On this robot the rear frame slides 100 mm in and out of the front half. The part covers the rear frame's top and sides and slides with it. Datum: middle of the rear axle; x forward, z up.

- The frame is 382 wide. Two 6 mm pads on its top carry the cover at z 154, over M4 threads at x 10 and 70, y ±115. The top itself lies at z 148; its front edge is at x 82, but at x 51 between y ±45.
- The front half's covers overlap this one from outside: inner faces at y ±206 and z 159, with 0.8 mm glide tape on them near the rear edge. The front frame's walls run inside this cover, out to y ±200. The front covers' rear edge travels between x 206 and x 306.
- A lift cylinder, up to 57 mm wide, rises through the top on the centre line, from x 210 forward. The cover must come off rearward past it.
- Axle housings of 58 mm diameter stick out through both sides at x 0, z 0 and rock 4 degrees each way.
- A formed tail joins on at x -25. The frame's stop button stands out through it; the tail is free of the button once it is 31 mm further back.
- Outdoors, painted to match. Yearly need: 40.

Top and sides are flat, with one bend along each edge, so 3 mm ABS sheet does it: laser cut, bent hot, painted. No mould is needed for 40 a year.

The outside is 410 mm wide and its top lies at z 157. That leaves 1 mm at each side and 2 mm above to the front covers, but only 0.2 mm and 1.2 mm to their glide tape, so a side that is bent a little wide runs on the tape. Inside, 2 mm is left to the front frame's walls. The sheet ends at x 321, so it still overlaps the front covers by 15 mm when the frame is fully out.

A slot 66 mm wide, open at the front, clears the cylinder by 4.5 mm a side and lets the cover come off rearward. It would leave two floppy tongues, so lips 22 mm deep are bent down along its edges. They hang to z 132, 16 mm below the frame's top, and would catch on it after 39 mm. So the cover doesn't slide straight off: with the frame fully out, draw it back 34 mm, lift it 20 mm, then take it away to the rear.

The sides hang to z 30. At the skin a rocking housing reaches about z 43, so the sides are cut out in an arch over the axle. Four countersunk M4 screws go down into the frame and lie flush. Two hairlines are scored round the cover at x 16 and 122.

The part in build123d (millimetres):

```python
"""Rear cover."""

from build123d import *

SIDES = (1, -1)
CLEAR = {3: 3.4, 4: 4.5, 5: 5.5, 6: 6.6, 8: 9, 10: 11}
SUNK_HEAD = 2.24  # ISO 10642: head over thread
SKIN_T = 3
SEAM_GAP = 0.1
SLOT_HALF = 33
REAR_HALF, REAR_TOP, REAR_SKIRT, REAR_R = 205, 157, 30, 12
REAR_END = 321
SLOT_END = 54
SLOT_LIP = 22
LIP_START = 90
TAIL_SEAM = -25
REAR_ARCH = ((TAIL_SEAM - 1, 122), (-11, 142, 16), (70, 142), (98, 113), (117, REAR_SKIRT - 1))
COVER_SEAMS, SEAM_SCORE = (16, 122), 0.3  # two hairline joints round the rear cover are scored
DECK_SCREWS = (10, 70)
DECK_SCREW_Y = 115
Y = Vector(0, 1, 0)
Z = Vector(0, 0, 1)
CUT = Mode.SUBTRACT


def across(x):
    """Sketch plane (y, z); grows forward."""
    return Plane.YZ.offset(x)


def side(y):
    """Sketch plane (x, z); grows to the right."""
    return Plane.XZ.offset(-y)


def facing(at, normal, x_dir=None):
    return Location(Plane(at, x_dir=x_dir, z_dir=normal))


def both_sides(points):
    """A half outline, and its mirror image back to the start."""
    return [*points, *[(-p[0], *p[1:]) for p in points[::-1]]]


def outline(plane, points):
    """A polygon; a third number rounds that corner."""
    with BuildSketch(plane) as sketch:
        with BuildLine():
            FilletPolyline(*[p[:2] for p in points], radius=[p[2] if len(p) > 2 else 0 for p in points], close=True)
        make_face()
    return sketch.sketch


def slab(plane, points, depth, mode=Mode.ADD):
    extrude(outline(plane, points), depth, dir=plane.z_dir, mode=mode)


def band(points, width):
    """The outline of a strip that lies to the left of a line; a third number is the inner radius of that bend."""
    line = [Vector(*p[:2]) for p in points]
    ways = [(b - a).normalized() for a, b in zip(line, line[1:])]
    near, far = [], []
    for p, at, a, b in zip(points, line, ways[:1] + ways, ways + ways[-1:]):
        left, r = a.cross(b).Z > 0, p[2] if len(p) > 2 else 0
        beside = at + Z.cross(a + b) * width / (1 + a.dot(b))
        near.append((at.X, at.Y, r and r + width * left))
        far.append((beside.X, beside.Y, r and r + width * (not left)))
    return near + far[::-1]


def flange(start, end, away, toward, t, width):
    """Folds a square flange from the sheet's edge; start and end lie on the face that it folds toward."""
    plane = Plane(start, x_dir=away, z_dir=Vector(away).cross(Vector(toward)))
    length = (Vector(end) - Vector(start)).dot(plane.z_dir)
    slab(plane.offset(min(length, 0)), band([(t, width), (t, 0, t), (-1, 0)], t), abs(length))


def block(x, y, z, mode=Mode.ADD):
    with Locations((sum(x) / 2, sum(y) / 2, sum(z) / 2)):
        Box(abs(x[1] - x[0]), abs(y[1] - y[0]), abs(z[1] - z[0]), mode=mode)


def countersink(spots, way, m, depth):
    with Locations(*[facing(p, -Vector(way)) for p in spots]):
        CounterSinkHole(CLEAR[m] / 2, SUNK_HEAD * m / 2, depth, 90)


DECK_HEADS = [(x, s * DECK_SCREW_Y, REAR_TOP) for x in DECK_SCREWS for s in SIDES]


def rear_cover_sheet():
    start, root, under = TAIL_SEAM + SEAM_GAP, SLOT_HALF + 2 * SKIN_T, REAR_TOP - SKIN_T
    with BuildPart() as cover:
        slab(across(start), band(both_sides([(REAR_HALF, REAR_SKIRT), (REAR_HALF, REAR_TOP, REAR_R - SKIN_T)]), SKIN_T), REAR_END - start)
        for x, half in ((SLOT_END, SLOT_HALF), (LIP_START - 2, root)):
            block((x, REAR_END), (-half, half), (under, REAR_TOP), CUT)
        for s in SIDES:
            flange((LIP_START, s * root, under), (REAR_END, s * root, under), -s * Y, -Z, SKIN_T, SLOT_LIP)
        slab(side(REAR_HALF), [*REAR_ARCH, (REAR_ARCH[0][0], REAR_ARCH[-1][1])], 2 * REAR_HALF, CUT)
        countersink(DECK_HEADS, -Z, 4, SKIN_T)
    return cover.part


with BuildPart() as cover:
    add(rear_cover_sheet())
    for x in COVER_SEAMS:
        slab(across(x - SEAM_SCORE / 2), band(both_sides([(REAR_HALF, REAR_SKIRT), (REAR_HALF, REAR_TOP, REAR_R - SEAM_SCORE)]), SEAM_SCORE), SEAM_SCORE, CUT)

result = cover.part
```
